We need a cap to close the rear of a small sealed cable connector and keep its seal in place. Take the housing's rear end as zero and measure forwards, in mm.

The housing's boss is 12.5 in diameter with side flats 11.7 apart, and a collar limits the cap at 6.15. Above and below stands a lug 3.2 wide and 13.5 over the crests, with a square front face at 4.5 and a ramp to the rear. Four guide ribs, 3.6 to 4.1 either side of the middle, reach 5.75 above and below the axis, from 1.8 to 4.6.

The boss's bore is 9.0. The seal's rear shoulder must be held at 1.4; its 6.1 neck runs out backwards round a 4 mm cable. Before closing, a 5.8 × 3.8 oval terminal passes through, with a 1.6 wide key reaching 3.45 from its axis.

It must open with a flat tool. Service is −40 to +105 °C; 2,000,000 a year.

The cap must snap on once without tools and come off for repair, so it is moulded in unfilled PA6, which is tough in thin latches. It needs a heat-stabilised grade at 105 °C.

Each latch is a frame: two beams joined by a raised pad, round a 3.6 mm window for the lug. Four slots free the beams from the side walls and clear the guide ribs. The catch overlaps the lug by 0.36 mm; I estimate 2.7% strain as it passes. The windows are open to the rear, so a mould core can form the catches.

A spigot 8.6 mm across reaches 1.4 mm into the housing and holds the seal's shoulder. The opening is 6.0 mm, which clears the terminal by 0.1 mm a side and closes on the seal's neck. Two opposite notches, 1.8 mm wide, pass the key either way up.

CAD program (FreeCAD, mm):

```python
"""Rear cap, drawn in place about its axis, x, which runs to the rear; z is up.

The housing's rear end, the brief's zero, is at x = 35.4 (BOSS_END).
"""

import math

import FreeCAD as App
import Part
from FreeCAD import Vector

DRAFT = 0.5
LEAN = math.tan(math.radians(DRAFT))
BLEND_R = 0.15
EDGE_R = 0.2
SOFT_R = 0.3
CORNER_R = 0.5
BOSS_R = 6.25
BOSS_Y = 5.85
BOSS_END = 35.4
LUG_X = 30.9
LUG_CREST = 1.0
LUG_R = 6.75
SLIDE = 0.1
CATCH_PLAY = 0.2
CAP_R, CAP_Y, CAP_FRONT, CAP_END, CAP_EDGE = 7.0, 6.65, 29.85, 36.5, 0.25
CAP_PLAY, CAP_LEAD, CAP_FLARE = 0.1, 0.7, 0.25
SKIRT_X, SKIRT_Y, SLOT_END, ARM_Y0, ARM_Y1 = 30.3, 4.65, 34.25, 3.2, 3.5
PAD_R, PAD_Y, PAD_END, WINDOW_W, WINDOW_R = 7.5, 2.75, 32.55, 3.6, 5.85
ARM_CORNER, SKIRT_CORNER, PAD_CORNER = 1.0, 0.9, 0.75
EAR_X0, EAR_X1 = 34.3, 35.2
EAR = [(CAP_Y, 3.35, 1.5), (5.75, 4.85, 2.0), (3.5, 6.05)]  # corners (y, z, radius)
SPIGOT_R, PASS_R, PASS_LEAD = 4.3, 3.0, 0.6  # the opening lets the terminal through
POLE_W = 1.6
POLE_R = 3.45
SEAL_END = 34.0
FAR = 12  # past every piece

X = Vector(1, 0, 0)
Z = Vector(0, 0, 1)


def outline(*corners):
    """A face through corners (u, v) or (u, v, radius)."""
    points = [Vector(c[0], c[1], 0) for c in corners]
    count = len(points)
    bends = []
    for i, corner in enumerate(corners):
        point = points[i]
        if len(corner) == 3:
            radius = corner[2]
            back = (points[i - 1] - point).normalize()
            ahead = (points[(i + 1) % count] - point).normalize()
            inward = (back + ahead).normalize()
            half = back.getAngle(ahead) / 2
            reach = radius / math.tan(half)
            bends.append(
                [
                    point + back * reach,
                    point + inward * (radius / math.sin(half) - radius),
                    point + ahead * reach,
                ]
            )
        else:
            bends.append([point])
    edges = []
    for i, bend in enumerate(bends):
        if len(bend) == 3:
            edges.append(Part.Arc(*bend).toShape())
        edges.append(Part.LineSegment(bend[-1], bends[(i + 1) % count][0]).toShape())
    return Part.Face(Part.Wire(edges))


def both_sides(corners):
    return [*corners, *((-u, *rest) for u, *rest in reversed(corners))]


def above_and_below(corners):
    return [*((u, -v, *rest) for u, v, *rest in reversed(corners) if v), *corners]


def turned(*corners):
    """A solid of revolution about x, from corners (x, r)."""
    return outline(*corners).revolve(Vector(0, 0, 0), X, 360)


def slab(corners):
    """The outline through corners (x, y) and their mirror images, extruded past every piece in z."""
    face = outline(*above_and_below(corners)).translated(Vector(0, 0, -FAR))
    return face.extrude(Vector(0, 0, 2 * FAR))


def rod(radius):
    """A long cylinder about x, with its seam at the side (z = 0)."""
    cylinder = Part.makeCylinder(radius, 4 * CAP_END, Vector(-2 * CAP_END, 0, 0), X)
    return cylinder.rotated(Vector(0, 0, 0), X, 90)


def plank(width):
    """A long box about x, past every piece in z."""
    return Part.makeBox(4 * CAP_END, width, 2 * FAR, Vector(-2 * CAP_END, -width / 2, -FAR))


def runs_along(edge, axis):
    """Whether an edge is straight and parallel to an axis."""
    curve = edge.Curve
    return isinstance(curve, Part.Line) and abs(curve.Direction.dot(axis)) > 1 - 1e-6


def cap_room():
    """The cap's inside: round with two flats, drafted, with a lead-in."""
    bore_r, depth = BOSS_R + CAP_PLAY, BOSS_END - CAP_FRONT
    room = turned(
        (CAP_FRONT, 0),
        (CAP_FRONT, bore_r + CAP_FLARE),
        (CAP_FRONT + CAP_LEAD, bore_r + (depth - CAP_LEAD) * LEAN),
        (BOSS_END, bore_r),
        (BOSS_END, 0),
    )
    return room.common(
        slab([(CAP_FRONT, BOSS_Y + CAP_PLAY + depth * LEAN), (BOSS_END, BOSS_Y + CAP_PLAY)])
    )


def cap_windows():
    """The room for the latch lugs, open to the rear; it runs on under each pad up to the catch."""
    catch_x, roof = LUG_X - CATCH_PLAY, LUG_R + CAP_PLAY
    windows = turned(
        (catch_x, WINDOW_R),
        (catch_x, roof),
        (PAD_END, roof),
        (PAD_END, FAR),
        (CAP_END, FAR),
        (CAP_END, WINDOW_R),
    )
    return windows.common(plank(WINDOW_W))


def at_foot(edge):
    """Whether an edge runs round the foot of a pad, on the cap's outer radius."""
    on_radius = all(abs(math.hypot(p.y, p.z) - CAP_R) < 0.01 for p in edge.discretize(3))
    return on_radius and CAP_FRONT - 0.01 < edge.CenterOfMass.x < PAD_END + 0.01


# Four slots and two windows part the latch frames from the side walls
cap = slab(
    [
        (CAP_FRONT, ARM_Y0, ARM_CORNER),
        (SLOT_END, ARM_Y1, CORNER_R),
        (SLOT_END, SKIRT_Y, SOFT_R),
        (SKIRT_X, SKIRT_Y, SKIRT_CORNER),
        (SKIRT_X, FAR),
        (CAP_END, FAR),
        (CAP_END, WINDOW_W / 2, PAD_CORNER),
        (LUG_X + LUG_CREST, WINDOW_W / 2),
    ]
).common(rod(CAP_R))
cap = cap.makeFillet(
    CAP_EDGE,
    [
        edge
        for edge in cap.Edges
        if not runs_along(edge, Z) and abs(edge.CenterOfMass.y) < CAP_R - 1e-3
    ],
)
cap = cap.fuse(
    turned((BOSS_END, 0), (BOSS_END, WINDOW_R), (CAP_END, WINDOW_R, EDGE_R), (CAP_END, 0))
)

# Ears, and the two flats
ear_face = outline(*both_sides(above_and_below(EAR)))
ear_face.Placement = App.Placement(
    Vector(EAR_X0, 0, 0), App.Rotation(Vector(1, 1, 1), 120)
)  # u along y, v along z
ears = ear_face.extrude(Vector(EAR_X1 - EAR_X0, 0, 0))
ears = ears.makeFillet(
    EDGE_R, [edge for edge in ears.Edges if edge.CenterOfMass.x < EAR_X0 + 1e-3]
)
cap = cap.fuse(ears).common(plank(2 * CAP_Y))

# Pads that bridge the latch frames, blended into them
pads = slab([(CAP_FRONT, PAD_Y, PAD_CORNER), (PAD_END, PAD_Y, SOFT_R)]).common(rod(PAD_R))
pads = pads.makeFillet(EDGE_R, [edge for edge in pads.Edges if not runs_along(edge, Z)])
feet = pads.fuse(rod(CAP_R))
feet = feet.makeFillet(BLEND_R, [edge for edge in feet.Edges if at_foot(edge)])
feet = feet.common(
    Part.makeBox(
        PAD_END - CAP_FRONT,
        2 * (PAD_Y + EDGE_R),
        2 * FAR,
        Vector(CAP_FRONT + ARM_CORNER, -(PAD_Y + EDGE_R), -FAR),
    )
).cut(plank(WINDOW_W + 2 * CAP_EDGE))
cap = cap.fuse(pads).fuse(feet)

cap = cap.cut(cap_room()).cut(cap_windows())

# A spigot pushes the seal home; the opening closes round the seal's neck
cap = cap.fuse(
    turned((SEAL_END, 0), (SEAL_END, SPIGOT_R, SOFT_R), (BOSS_END, SPIGOT_R), (BOSS_END, 0))
)
cap = cap.cut(
    turned(
        (SEAL_END, 0),
        (SEAL_END, PASS_R + PASS_LEAD / 2),
        (SEAL_END + PASS_LEAD, PASS_R),
        (CAP_END - EDGE_R, PASS_R),
        (CAP_END, PASS_R + EDGE_R),
        (CAP_END, 0),
    )
)

# Two notches pass the terminal's key, either way up
key_r, key_z = POLE_R + SLIDE, POLE_W / 2 + SLIDE
key_y = math.sqrt(key_r**2 - key_z**2)
low_left, low_right = Vector(SEAL_END, -key_y, -key_z), Vector(SEAL_END, key_y, -key_z)
top_left, top_right = Vector(SEAL_END, -key_y, key_z), Vector(SEAL_END, key_y, key_z)
key_wire = Part.Wire(
    [
        Part.LineSegment(low_left, low_right).toShape(),
        Part.Arc(low_right, Vector(SEAL_END, key_r, 0), top_right).toShape(),
        Part.LineSegment(top_right, top_left).toShape(),
        Part.Arc(top_left, Vector(SEAL_END, -key_r, 0), low_left).toShape(),
    ]
)
notches = Part.Face(key_wire).extrude(Vector(CAP_END - SEAL_END, 0, 0))
notches = notches.makeFillet(
    EDGE_R + SLIDE, [edge for edge in notches.Edges if runs_along(edge, X)]
)
cap = cap.cut(notches)

result = cap.removeSplitter()
Part.show(result)
```
